In an underwater thruster this part joins a motor shaft to a propeller shaft, carries 0.2 N m (0.3 at peak) in both directions, and bears on the inner ring of a 696 ball bearing to help locate the propeller shaft, whose pull of about 35 N away from the motor it passes on to that ring. Measured from the bearing's face toward the motor, the Ø6 propeller shaft ends at 9.5 mm with a 0.5 mm deep flat centred at 5 mm, the Ø5 motor shaft begins at 10 mm with a like flat from there to 17 mm, and the motor's boss stands at 19 mm. The housing round it has a Ø13 bore, with a Ø6 key hole at 15 mm as the only way in after assembly; the bearing's outer ring begins at Ø9.4, leaks may wet everything, and 280 are needed a year.

There is no room for a flexible coupling, so a rigid sleeve must hold both shafts in line. I turn it from 316 stainless bar, which a leak won't rust, and ream both bores in one chucking so that they share an axis.

It is Ø12, 0.5 mm clear of the housing all round, and 18 mm long, 1 mm short of the motor's boss. The end at the bearing tapers to Ø8.6, so it presses on the inner ring and never touches the outer one.

One M3 set screw bears on each flat, at 5 and 14 mm from the bearing. The first is tightened before assembly, the second through the key hole. At 0.3 N m the edge of a screw's Ø2 tip sees about 0.3 / 0.001 = 300 N, which the thread in a 3 mm wall can take. Tightened to 0.4 N m, the first screw presses with about 0.4 / (0.2 × 0.003) = 670 N, and friction of 0.15 at its tip alone holds 100 N against the propeller's pull of 35 N.

The part in FreeCAD (millimetres):

```python
"""Coupling. The bearing's face is at z = 92, and the motor lies below it, toward lower z."""

import math
import FreeCAD as App
import Part
from FreeCAD import Vector

AHEAD = Vector(-1, 0, 0)
MOTOR_SHAFT_R = 2.5
COUPLING_R = 6
COUPLING_Z0 = 74
COUPLING_SCREW_Z = (78, 87)
BEARING_Z = 92
SHAFT_R = 3


def turn(points):
    """Revolves corners (radius, height) about z."""
    corners = [Vector(0, r, z) for r, z in points]
    face = Part.Face(Part.makePolygon(corners + corners[:1]))
    return face.revolve(Vector(0, 0, 0), Vector(0, 0, 1), 360)


COUPLING_OUT = [(COUPLING_R, COUPLING_Z0), (COUPLING_R, BEARING_Z - 1.7), (4.3, BEARING_Z)]

# The shaft's bore is reamed to 1 mm above the drill's floor, whose cone runs into the motor shaft's bore
core_r = SHAFT_R - 0.1
floor_z = BEARING_Z - 10.7
COUPLING_BORES = [
    (SHAFT_R, BEARING_Z),
    (SHAFT_R, floor_z + 1),
    (core_r, floor_z + 1),
    (core_r, floor_z),
    (MOTOR_SHAFT_R, floor_z - (core_r - MOTOR_SHAFT_R) * math.tan(math.radians(31))),
    (MOTOR_SHAFT_R, COUPLING_Z0),
]

# M3 screw holes, from outside the sleeve into the bore
COUPLING_HOLES = [Part.makeCylinder(3 / 2, 2 + 5, Vector(COUPLING_R + 2, 0, z), AHEAD) for z in COUPLING_SCREW_Z]

sleeve = turn(COUPLING_OUT + COUPLING_BORES)
for hole in COUPLING_HOLES:
    sleeve = sleeve.cut(hole)

result = sleeve
Part.show(result)
```
